Close the back of a drone's scanner housing. The lid comes off for service, keeps rain out, and should help shed the 5 W or so from the electronics behind it.

Datum: the housing's rear rim, at its centre, with z pointing out. The rim is 98 wide and 100 high with 18 mm corner radii, and 1.6 mm thick. M2 threads stand level with it at (±40, ±41). A foam gasket, 1 mm thick, lies on the rim and must be squeezed to 0.7 mm, however hard the screws are turned. The screws are M2 x 8 with heads 3.8 mm wide and 2 mm high, which should not stand out.

A start button sits at (18, 28), seen from behind with x to the right. Its rubber boot is 6.2 mm across in the hole, with a 10.2 mm flange that is bonded to the lid's inside at z = 1.5. We build 5,000 a year.

The lid must press evenly on a gasket between screws 80 mm apart, and carry heat. Both favour metal, so I die-cast it in aluminium A380 with its holes, and paint it.

Stiffness comes from shape. The rim is a thick frame up to z = 5, while the middle is recessed from both sides to a web 1.5 mm thick. The web's inner face lies at z = 1.5, where the boot's flange is bonded.

The rim's sealing face stands at z = 0.7, but round pads at the four screws reach down to z = 0 and seat on the housing. The screws clamp metal on metal, and the gasket always ends at 0.7 mm.

The screws stand 5.3 mm in from the lid's edge, inside the gasket, so water could creep under a plain head, down the 2.6 mm hole and out between pad and housing. I therefore use M2 x 8 screws with a sealing patch under the head: a ring of nylon that tightening squeezes into the mouth of the hole. A screw whose patch is worn is replaced at service.

The screw holes are 2.6 mm. Their counterbores start at z = 2.8, so 2 mm heads don't stand out as long as the squeezed patch is no thicker than 0.2 mm. The button's hole is 6.5 mm at the web's inner face and widens outward as draft. The outer edge is bevelled by about 2 mm.

The model, in FreeCAD:

```python
"""Payload cover. z = 0 lies on the case, +z is aft."""

import FreeCAD as App
import Part
from FreeCAD import Vector
from math import pi, radians, tan

CLEAR = {2: 2.4, 2.5: 2.9, 3: 3.4, 4: 4.5}  # ISO 273 clearance holes
BEACON_D = 6
CASE_W = 98
CASE_H = 100
CASE_CORNER = 18
CASE_Z = 140
CASE_WALL = 1.6
COVER_T = 5
GASKET_ROOM = 0.7
CASE_SCREWS = [(x, z) for x in (-40, 40) for z in (-41, 41)]
START_AT = (18, 168)


def slope(angle):
    return tan(radians(angle))


def outline(section, z, inset=0):
    """A wire round a section (width, height, corner radius) at height z, set in by inset."""
    w, h, r = section
    x, y = w / 2 - r, h / 2 - r
    arcs = []
    for cx, cy, start in [(-x, -y, pi), (x, -y, 1.5 * pi), (x, y, 0), (-x, y, 0.5 * pi)]:
        circle = Part.Circle(Vector(cx, cy, z), Vector(0, 0, 1), r - inset)
        arcs.append(Part.ArcOfCircle(circle, start, start + pi / 2))
    edges = []
    for arc, following in zip(arcs, arcs[1:] + arcs[:1]):
        edges.append(arc.toShape())
        edges.append(Part.LineSegment(arc.EndPoint, following.StartPoint).toShape())
    return Part.Wire(edges)


def stepped(section, levels):
    """A body through one outline at levels (height, inset)."""
    return Part.makeLoft([outline(section, z, inset) for z, inset in levels], True, True)


def pins(places, d, z0, z1, draft=0):
    """A pattern of bosses or holes, d across at z0."""
    height = z1 - z0
    return [Part.makeCone(d / 2, d / 2 - height * slope(draft), height, Vector(x, y, z0)) for x, y in places]


CASE_SECTION = (CASE_W, CASE_H, CASE_CORNER)

part = stepped(CASE_SECTION, [(GASKET_ROOM, 0), (COVER_T - 2, 0.12), (COVER_T, 2)])
part = part.cut(stepped(CASE_SECTION, [(COVER_T - 2, 10.5), (COVER_T, 7.5)]))
part = part.cut(stepped(CASE_SECTION, [(0, CASE_WALL + 0.4), (COVER_T - 3.5, CASE_WALL + 0.6)]))
part = part.multiFuse(pins(CASE_SCREWS, 6.4, 0, 2, -5)).removeSplitter()  # these seat on the case, and so set the gasket's squeeze
for hole in pins(CASE_SCREWS, CLEAR[2] + 0.2, 0, COVER_T, -3) + pins(CASE_SCREWS, 4.1, COVER_T - 2.2, COVER_T + 1, -4):  # for screws with a sealing patch under their heads
    part = part.cut(hole)
for hole in pins([(START_AT[0], START_AT[1] - CASE_Z)], BEACON_D + 0.3, 0, COVER_T, -4):
    part = part.cut(hole)

result = part.removeSplitter()
Part.show(result)
```
